The bonder's covers hang on a welded frame, and its front slopes back over the operator's opening. I need the sloping member of each side frame.

It joins two 30 mm square tubes in one upright plane: the front post, which comes up from below, and the side rail, which runs level to the rear. The datum is the point where your centre line meets the post's. It meets the rail's centre line 243 mm further back and 123 mm higher. Both tubes are already cut on the plane that halves the angle at their joint.

A cover slants above. Stay under a line from 72 mm above the datum, at 15 mm in front of it, to 203 mm above the datum over the rear joint.

Covers and frame come to roughly 200 kg on four posts, so reckon with 500 N. The frame is welded in a jig and then painted. Quantity: 120 a year, two for each machine.

Carrying the post straight up to the rail would put a corner 138 mm above the datum, where the cover allows 72. So the member runs directly between the two joints, 272 mm along its centre line and 27° from level.

It is 30 mm square tube like its neighbours. Each end is sawn on the plane that halves the angle: 31.6° off square at the post and 13.4° at the rail. The cut outlines then match all round, and the weld needs no gusset or filler plate. The upper side comes out 285 mm long, the lower 260.

The wall is 4 mm. The post pushes up on the front end with 500 N, and only the rail holds the rear end, 243 mm further back. The bending moment there is 500 × 0.243 = 122 N m. Over a section modulus of 2.9 cm³ that gives 42 MPa, less than a fifth of what S235 yields at. This steel also welds without preheating.

Nothing is fastened to it, so it has no holes. Sawn stock needs no tooling at 120 a year.

CAD program (FreeCAD, mm):

```python
"""Rafter, drawn in its place in the machine: x runs to the rear, z up. The brief's datum is at x = -553, z = 1168."""

import FreeCAD as App
import Part
from FreeCAD import Vector

BASE_X = (-568, 578)
DECK = 510
TUBE = 30
TUBE_WALL = 4
TUBE_CORNER = 5
FOOT_PLATE = 5
SHELF_Z = 1306
FRONT_POST_X = BASE_X[0] + TUBE / 2
REAR_POST_X = BASE_X[1] - TUBE / 2
RAFTER_KNEE_X, RAFTER_FOOT_Z = -310, 1168


def rounded_bar(size, r, length):
    """A square bar up the z axis, its long edges rounded."""
    bar = Part.makeBox(size, size, length, Vector(-size / 2, -size / 2, 0))
    return bar.makeFillet(r, [e for e in bar.Edges if e.BoundBox.ZLength > length / 2])


FRAME_LINE = [Vector(x, 0, z) for x, z in ((FRONT_POST_X, DECK + FOOT_PLATE), (FRONT_POST_X, RAFTER_FOOT_Z), (RAFTER_KNEE_X, SHELF_Z - TUBE / 2), (REAR_POST_X - TUBE / 2, SHELF_Z - TUBE / 2))]


def mitred_tube(k):
    """Length k of the side frame's line, mitred where it meets the next."""
    runs = [(b - a).normalize() for a, b in zip(FRAME_LINE, FRAME_LINE[1:])]
    start, end = FRAME_LINE[k:k + 2]
    length = (end - start).Length + 2 * TUBE
    tube = rounded_bar(TUBE, TUBE_CORNER, length).cut(rounded_bar(TUBE - 2 * TUBE_WALL, TUBE_CORNER - TUBE_WALL, length))
    tube.Placement = App.Placement(start - runs[k] * TUBE, App.Rotation(Vector(0, 0, 1), runs[k]))
    # Everything beyond the two mitre planes comes off
    below = Part.makeCylinder(3 * TUBE, 3 * TUBE, start, (runs[k] + runs[max(k - 1, 0)]) * -1)
    above = Part.makeCylinder(3 * TUBE, 3 * TUBE, end, runs[k] + runs[min(k + 1, 2)])
    return tube.cut(below).cut(above)


result = mitred_tube(1)
Part.show(result)
```
